- Release button on a drive carrier, pressed 2.4 mm by one finger.
- Datum: face of the steel wall behind it, on the button's axis; y points rearward.
- Opening in the bezel: 11.48 wide, 11.68 high, from y -8.2 to -6.2. Behind it the room is 13.8 high and reaches 5.9 left and 7.0 right.
- The front lies at y -9.4 at rest.
- The wall has a collar on the axis, bore 3.4, outside 4.2, from y -1.4 to 0.8. The drive begins at y 2.05.
- Return spring: outside 5.6, bore 4.6, 8.2 long at rest against the wall, pushing 2.1 to 3.7 N.
- It drives a catch by an upright round knob, 1.7 across and 7.6 high, at x 5.3, y -4.6. The knob also shifts up to 0.8 to the left as it moves.
- It must not tip when pressed at a corner, nor fall out.

Pressed at a corner, a button held only by a 2 mm deep opening would jam. So a 3.2 stem runs back from the face into the wall's collar, and the two guides together span 7.6 mm. Fully pressed, the stem ends at y 1.8, short of the drive.

It is a hollow PC-ABS box, 11.2 × 11.4 with 1.2 walls. The spring sits inside, round the stem, against the back of the face. The rear rim stands 2.4 off the wall at rest, so the wall itself stops the press.

Four small lugs, above and below, make it 13.2 high behind the opening and keep it in. A slot through the right wall, 1.9 wide and 8.0 high, takes the catch's knob and leaves it free to shift sideways; one slide in the tool forms it.

A ring 0.3 high on the face lets a finger find it.

CAD program (FreeCAD, mm):

```python
"""Button. Its origin lies on the front wall, behind the middle of its face."""

import math

import FreeCAD as App
import Part
from FreeCAD import Vector

HEIGHT, FRONT = 16.8, -9.4
DRAFT = 0.5
PLAY = 0.2
CORNER = 0.4
COLLAR_D = 3.4
BUTTON_SIZE = (11.2, 11.4)
BUTTON_CORNER = 0.8
EDGE = 0.25
RING = (5.6, 4.2)
RING_HIGH = 0.3
WALL = 1.5
THIN_WALL = 1.2
TRAVEL, SHOULDER_Y, STEM_DS, STEM_END = 2.4, -6.2, (COLLAR_D - PLAY, 1.3), -0.6
COIL_FITTED = -FRONT - THIN_WALL
PIN_AT = (-15.2, -1.9)
CATCH_HIGH = 7.6
KNOB_AT = (-4.2, -2.7)
KNOB_D = 1.7

TO_FRONT = Vector(0, -1, 0)


def narrowing(depth):
    """How far a drafted side moves over a depth."""
    return depth * math.tan(math.radians(DRAFT))


def block(width, height, depth, dx, dz):
    """A block from the button's back toward the front, where its sides have moved in by dx and dz."""
    x, z = width / 2, height / 2
    return Part.makeWedge(
        -x + dx, -TRAVEL - depth, -z + dz, -z, -x,
        x - dx, -TRAVEL, z - dz, z, x,
    )


def panel(width, height, r, depth):
    """A drafted block with rounded corners."""
    d = narrowing(depth)
    corners = []
    for angle, sx, sz in ((0, 1, 1), (90, 1, -1), (180, -1, -1), (270, -1, 1)):
        corner = Part.makeCone(r, r - d, depth, Vector(0, 0, 0), Vector(0, 0, 1), 90)
        corner.rotate(Vector(0, 0, 0), Vector(1, 0, 0), 90)
        corner.rotate(Vector(0, 0, 0), Vector(0, 1, 0), angle)
        corner.translate(Vector(sx * (width / 2 - r), -TRAVEL, sz * (height / 2 - r)))
        corners.append(corner)
    wide = block(width, height - 2 * r, depth, d, 0)
    high = block(width - 2 * r, height, depth, 0, d)
    return wide.multiFuse([high] + corners).removeSplitter().Solids[0]


def button_slot():
    """The slot in which the catch's knob runs."""
    wide, high = KNOB_D + PLAY, CATCH_HIGH + 2 * PLAY
    slot = Part.makeBox(
        2 * BUTTON_SIZE[0],
        wide,
        high,
        Vector(BUTTON_SIZE[0] / 2 - THIN_WALL - 0.1, PIN_AT[1] + KNOB_AT[1] - wide / 2, -high / 2),
    )
    return slot.makeFillet(EDGE, [e for e in slot.Edges if e.BoundBox.XLength > 1])


width, height = BUTTON_SIZE
button = panel(width, height, BUTTON_CORNER, -FRONT - TRAVEL)
face = min(button.Faces, key=lambda f: f.CenterOfMass.y)
button = button.makeFillet(EDGE, face.Edges)

shoulder_depth = -SHOULDER_Y - TRAVEL
shoulder = block(
    THIN_WALL,
    HEIGHT - 2 * WALL - 3 * PLAY,
    shoulder_depth,
    narrowing(shoulder_depth),
    narrowing(shoulder_depth),
)
shoulders = [shoulder.translated(Vector(x, 0, 0)) for x in (-width / 4, width / 4)]

hollow = panel(width - 2 * THIN_WALL, height - 2 * THIN_WALL, CORNER, COIL_FITTED - TRAVEL)

# raised ring
ring_at = Vector(0, FRONT, 0)
ring = Part.makeCylinder(RING[0] / 2, RING_HIGH, ring_at, TO_FRONT).cut(
    Part.makeCylinder(RING[1] / 2, RING_HIGH, ring_at, TO_FRONT)
)

# a stem runs in the wall's collar, so that the button can't cock
stem_at = Vector(0, STEM_END, 0)
stem_long = COIL_FITTED + STEM_END
stem_r, bore_r = STEM_DS[0] / 2, STEM_DS[1] / 2
stem = Part.makeCone(stem_r, stem_r + narrowing(stem_long), stem_long, stem_at, TO_FRONT)
stem = stem.makeChamfer(PLAY, [e for e in stem.Edges if e.CenterOfMass.y > STEM_END - 0.1])
bore = Part.makeCone(bore_r, bore_r - narrowing(stem_long), stem_long, stem_at, TO_FRONT)

button = (
    button.multiFuse(shoulders)
    .cut(hollow)
    .multiFuse([ring, stem])
    .cut(bore)
    .cut(button_slot())
    .removeSplitter()
)

result = button
Part.show(result)
```
